This part roofs a quadcopter's body between side walls 29 mm apart, whose outline runs from y -69 to 50.5 mm and up to 40 mm above the deck. Given as (y to the rear, height) from mid-deck, 5 mm hexagon ties cross at (-34.2, 35.1) and (41, 20.5). A low nose tie at (-52.5, 3.5) is 20 mm long, with a 5 mm round spacer 4.5 mm long at each end, flared to 5.8 mm at the side wall. A nose block 9 mm long, 19.6 mm wide and 7.1 mm high stands on the deck round this tie, centred on it. A tail block 9 mm long and 8 mm high, its top corners bevelled 3.1 mm, stands at y 46. A camera 28 x 28 x 16 mm pivots at (-43.1, 19.8), looks forward and tilts 15 to 45 degrees. The roof carries 9.6 N, ties for small electronics, a 1/4-36 SMA jack with an 8 mm hexagon, and two 3 mm or 1/8 inch aerial tubes, splayed apart. Aerials must not be screened; 400 a year.

Sockets, sleeves and splayed tubes in one piece suit filament printing at 400 a year. PETG passes radio and is stiff enough to hold the camera clearance. Printed on its side, its beads run along the roof and round the sleeves.

It is 28.8 mm wide with a 4.5 mm wall. Over the 75 mm between upper ties, 9.6 N gives about 2.3 MPa beside the slots. Round the camera it is hollowed to a 16.4 mm radius, leaving about 2.3 mm of roof, and the front sleeve is cut open for the same reason.

Two eyes take the nose spacers, and the tail wall straddles the block. Six roof slots take ties. A hexagon pocket keys the SMA jack and leaves 1.6 mm to clamp. The aerial tubes stand 38 degrees apart; three flats in each 3.4 mm bore pinch either size.

The model, in build123d:

```python
"""Canopy. Its origin is the middle of the deck. Its eyes stand on the deck, and its tail wall on the tail mount."""

import math
from build123d import *

LEAD_IN = 0.3
PRINT_PLAY = 0.2
PRINT_GRIP = 0.05  # by which a printed socket or jaw is tighter than what it holds
THROUGH = 150  # length of a cut that runs right out of a piece
TOUCH = 0.001
CAMERA_H, CAMERA_L, CAMERA_PLAY = 28, 16, 0.2  # its body, centred on the pivot
CAMERA_TILT, CAMERA_SWING = 30, 15  # it swings from 15 to 45 degrees
NOSE_TO_PIVOT, PIVOT_TO_BROW = 18.8, 17.7  # as far apart as that swing needs
CAMERA_UP = (math.sin(math.radians(CAMERA_TILT)), math.cos(math.radians(CAMERA_TILT)))
POD_GAP = 29  # takes a camera 28 wide, with a 0.5 washer on each side
LOW_H = 3.5
NOSE_Y, TAIL_Y = -52.5, 46
NOSE_PIN = (NOSE_Y, LOW_H)
ROOF_PIN = (41, 20.5)
CAMERA_PIVOT = tuple(at + NOSE_TO_PIVOT * up for at, up in zip(NOSE_PIN, CAMERA_UP))
BROW_PIN = tuple(at + PIVOT_TO_BROW * up for at, up in zip(CAMERA_PIVOT, CAMERA_UP))
FOOT_NOSE_Y, FOOT_TAIL_Y = -57, 50.5
HULL = [(FOOT_TAIL_Y, 0, 1), (FOOT_TAIL_Y, 22.5, 13), (-1, 42, 200), (-60, 38.5, 18), (-64.5, 23, 4), (-71, 20, 3), (FOOT_NOSE_Y, 0.5, 1.5)]
STANDOFF_AF = 5
FRONT_STANDOFF_L = 20
SOCKET_LAND = 4  # the tight middle of a socket, which keeps its standoff when the screws are out
SPACER_D, SPACER_L = 5, (POD_GAP - FRONT_STANDOFF_L) / 2  # in each eye of the canopy, so that the nose screws clamp no plastic
SPACER_HEAD_D = 5.8
MOUNT_L = 9
TAIL_HEAD = (8, 3.1)
CANOPY_INSET, CANOPY_WALL, CANOPY_PLAY = 1, 4.5, 0.1
CANOPY_W = POD_GAP - 2 * CANOPY_PLAY
SLEEVE_R, EYE_R, BLEND_R = 4.5, 3.9, 1
SEAT_L, SEAT_H, SEAT_LAP = 7, 3, 1  # the foot of the tail wall, which straddles the tail mount's head
CHIN_H = 4
SADDLE_MOUTH = 3.8  # the brow sleeve is open toward the camera
WINDOW_W, WINDOW_Y, WINDOW_R = 19, -41.5, 7.5
SILL_H, SILL_SAG = 15.5, 3.5
VENT_W, VENT_L, VENT_ROWS, VENT_Y, VENT_PITCH = 3, 9.5, 9.5, -4.3, 18
SMA_W, SMA_L, SMA_Y = 6.7, 9, 30  # takes an SMA bulkhead jack, 1/4-36
SMA_SEAT, SMA_SLOPE = (29.5, 29.1), 18  # the middle of its seat on the roof, and the roof's slope there
SMA_AF, SMA_WALL = 8 + PRINT_PLAY, 1.6  # a pocket under the roof keys its hexagon and leaves a panel's thickness
TUBE_TOP, TUBE_RISE, TUBE_SPLAY = (10.5, 47.5, 31.5), 36, 19
TUBE_D, TUBE_L = 6.5, 14
TUBE_BORE, TUBE_DEPTH, WIRE_BORE = 3.4, 8, 2  # for aerial tubes of 3 mm or 1/8 inch
TUBE_GRIP_D = 2.8  # between three flats in the bore, which pinch the aerial tube
FIN_W, FIN_L, FIN_PROUD, FIN_SAG, FIN_R, FIN_BEVEL = 24.5, 12, 2.2, 2, 2.5, 1
FIN_DROP, FIN_BLEND = 1.8, 4  # of its face under the tubes' axes, and from that face into the roof
FIN_T = 3.5


def outline(rows):
    """A face with straight sides between the rows, each corner rounded by its radius."""
    with BuildSketch(mode=Mode.PRIVATE) as sketch:
        with BuildLine():
            FilletPolyline([(x, y) for x, y, _ in rows], radius=[r for _, _, r in rows], close=True)
        make_face()
    return sketch.sketch


def socket(width):
    """The room for a standoff along x: a lead-in at each mouth, narrowing to a tight land in the middle."""
    mouth = STANDOFF_AF + PRINT_PLAY
    half = [(SOCKET_LAND / 2, STANDOFF_AF - PRINT_GRIP), (width / 2 - LEAD_IN, mouth), (width / 2, mouth + 2 * LEAD_IN)]
    with BuildPart(mode=Mode.PRIVATE) as room:
        for x, flats in [(-x, flats) for x, flats in reversed(half)] + half:
            with BuildSketch(Plane.YZ.offset(x)):
                RegularPolygon(flats / 2, 6, major_radius=False)
        loft(ruled=True)
    return room.part


def head_profile(height, bevel):
    """A mount's head as seen along its standoff, standing on the deck."""
    with BuildSketch(mode=Mode.PRIVATE) as head:
        Rectangle(MOUNT_L, height, align=(Align.CENTER, Align.MIN))
        chamfer(head.vertices().group_by(Axis.Y)[-1], bevel)
    return head.sketch


def tube_plane(side):
    """The mouth of an aerial tube, its normal pointing out of the tube."""
    rise, splay = math.radians(TUBE_RISE), math.radians(TUBE_SPLAY)
    way = (side * math.sin(splay), math.cos(splay) * math.cos(rise), math.cos(splay) * math.sin(rise))
    return Plane((side * TUBE_TOP[0], *TUBE_TOP[1:]), z_dir=way)


skin = offset(outline(HULL), -CANOPY_INSET)
room = offset(outline(HULL), -CANOPY_INSET - CANOPY_WALL, kind=Kind.INTERSECTION)
camera_l, camera_h = CAMERA_L + 2 * CAMERA_PLAY, CAMERA_H + 2 * CAMERA_PLAY
seat_h = TAIL_HEAD[0] - SEAT_LAP
low, hanging = (Align.MIN, Align.MIN), (Align.CENTER, Align.MAX)
fin_plane = Plane((0, *TUBE_TOP[1:]), x_dir=(1, 0, 0)).rotated((TUBE_RISE, 0, 0)).offset(-FIN_DROP)
sma_plane = Plane((0, *SMA_SEAT), x_dir=(1, 0, 0)).rotated((-SMA_SLOPE, 0, 0)).offset(-SMA_WALL)

def is_sleeve_root(point):
    return room.wire().distance_to(point) < TOUCH and any(abs(math.dist((point.X, point.Y), pin) - SLEEVE_R) < TOUCH for pin in (BROW_PIN, ROOF_PIN))

def is_on_fin(edge):
    return fin_plane.contains(edge @ 0.5, TOUCH)

with BuildPart() as canopy:
    with BuildSketch(Plane.YZ) as shell:
        # Wall, hollowed where the camera's corners swing
        add(skin - room)
        with Locations((NOSE_Y, 0)):
            Rectangle(THROUGH, seat_h, align=low, mode=Mode.SUBTRACT)
        with Locations(CAMERA_PIVOT):
            Circle(math.hypot(camera_l, camera_h) / 2, mode=Mode.SUBTRACT)

        # Sleeves for the upper standoffs; the brow's is cut back to the camera at both ends of its swing
        with Locations(BROW_PIN, ROOF_PIN):
            Circle(SLEEVE_R)
        add(skin, mode=Mode.INTERSECT)
        fillet([v for v in shell.vertices() if is_sleeve_root(v)], BLEND_R)
        with Locations(*[Location(CAMERA_PIVOT, -CAMERA_TILT + way * CAMERA_SWING) for way in (1, -1)]):
            Rectangle(camera_l, camera_h, mode=Mode.SUBTRACT)
        with Locations(Location(BROW_PIN, -CAMERA_TILT)):
            Rectangle(SADDLE_MOUTH, SLEEVE_R, align=hanging, mode=Mode.SUBTRACT)

        # Eyes at the chin, and the seat at the tail
        with Locations(NOSE_PIN):
            Circle(EYE_R)
        with Locations((NOSE_Y, 0)):
            Rectangle(2 * EYE_R, EYE_R, align=hanging, mode=Mode.SUBTRACT)
        with Locations((TAIL_Y, seat_h)):
            Rectangle(SEAT_L, SEAT_H, align=(Align.CENTER, Align.MIN))
        with Locations((TAIL_Y, 0)):
            add(head_profile(*TAIL_HEAD), mode=Mode.SUBTRACT)
    extrude(amount=CANOPY_W / 2, both=True)

    # Room for the nose mount between the eyes
    with BuildSketch(Plane.YZ):
        with Locations((NOSE_Y - MOUNT_L / 2 - PRINT_PLAY, 0)):
            Rectangle(2 * MOUNT_L, SILL_H, align=low)
        with Locations((NOSE_Y, 0)):
            Rectangle(2 * MOUNT_L, 2 * CHIN_H)
    extrude(amount=FRONT_STANDOFF_L / 2 + CANOPY_PLAY, both=True, mode=Mode.SUBTRACT)

    # Camera window: round at the top, with a hollow sill
    with BuildSketch(Plane.XY.offset(SILL_H)):
        with Locations((0, WINDOW_Y)):
            RectangleRounded(WINDOW_W, THROUGH, WINDOW_R, align=(Align.CENTER, Align.MAX))
    extrude(amount=THROUGH, mode=Mode.SUBTRACT)
    with BuildSketch(Plane.XZ.offset(-NOSE_Y)):
        with BuildLine():
            sill = SagittaArc((-WINDOW_W / 2, SILL_H), (WINDOW_W / 2, SILL_H), -SILL_SAG)
            Line(sill @ 1, sill @ 0)
        make_face()
    extrude(amount=THROUGH, mode=Mode.SUBTRACT)

    # Vents and the video aerial's opening
    with BuildSketch(Plane.XY.offset(SILL_H)):
        with Locations((0, VENT_Y)), GridLocations(VENT_ROWS, VENT_PITCH, 2, 3):
            SlotOverall(VENT_L, VENT_W, rotation=90)
        with Locations((0, SMA_Y)):
            SlotOverall(SMA_L, SMA_W, rotation=90)
    extrude(amount=THROUGH, mode=Mode.SUBTRACT)
    with BuildSketch(sma_plane):
        RegularPolygon(SMA_AF / 2, 6, major_radius=False, rotation=90)
    extrude(amount=-CANOPY_WALL, mode=Mode.SUBTRACT)

    # Aerial holder: a fin that blends into the roof, and two splayed tubes that lie on it
    with BuildPart() as fin:
        with BuildSketch(fin_plane) as fin_face:
            with BuildLine():
                crest = SagittaArc((-FIN_W / 2, FIN_PROUD - FIN_SAG), (FIN_W / 2, FIN_PROUD - FIN_SAG), FIN_SAG)
                Polyline(crest @ 1, (FIN_W / 2, FIN_PROUD - FIN_L), (-FIN_W / 2, FIN_PROUD - FIN_L), crest @ 0)
            make_face()
            fillet(fin_face.vertices().group_by(Axis.Y)[-1], FIN_R)
        extrude(amount=-FIN_T)
        chamfer(fin.edges().filter_by(GeomType.CIRCLE).filter_by(is_on_fin), FIN_BEVEL)
    fillet(canopy.edges().filter_by(Axis.X).filter_by(is_on_fin), FIN_BLEND)
    for side in (1, -1):
        with BuildSketch(tube_plane(side)):
            Circle(TUBE_D / 2)
        extrude(amount=-TUBE_L)
        with BuildSketch(tube_plane(side)):
            Circle(TUBE_BORE / 2)
            RegularPolygon(TUBE_GRIP_D / 2, 3, major_radius=False, mode=Mode.INTERSECT)
        extrude(amount=-TUBE_DEPTH, mode=Mode.SUBTRACT)
        with Locations(tube_plane(side)):
            CounterSinkHole(WIRE_BORE / 2, TUBE_BORE / 2 + LEAD_IN, TUBE_L + CANOPY_WALL, 90)

    # Sockets for the standoffs, and countersunk bores for the spacers
    with Locations((0, *BROW_PIN), (0, *ROOF_PIN)):
        add(socket(CANOPY_W), mode=Mode.SUBTRACT)
    with Locations(*[Plane((side * CANOPY_W / 2, *NOSE_PIN), z_dir=(side, 0, 0)) for side in (1, -1)]):
        CounterSinkHole((SPACER_D + PRINT_PLAY) / 2, SPACER_HEAD_D / 2 + PRINT_PLAY, SPACER_L, 90)

result = canopy.part
```
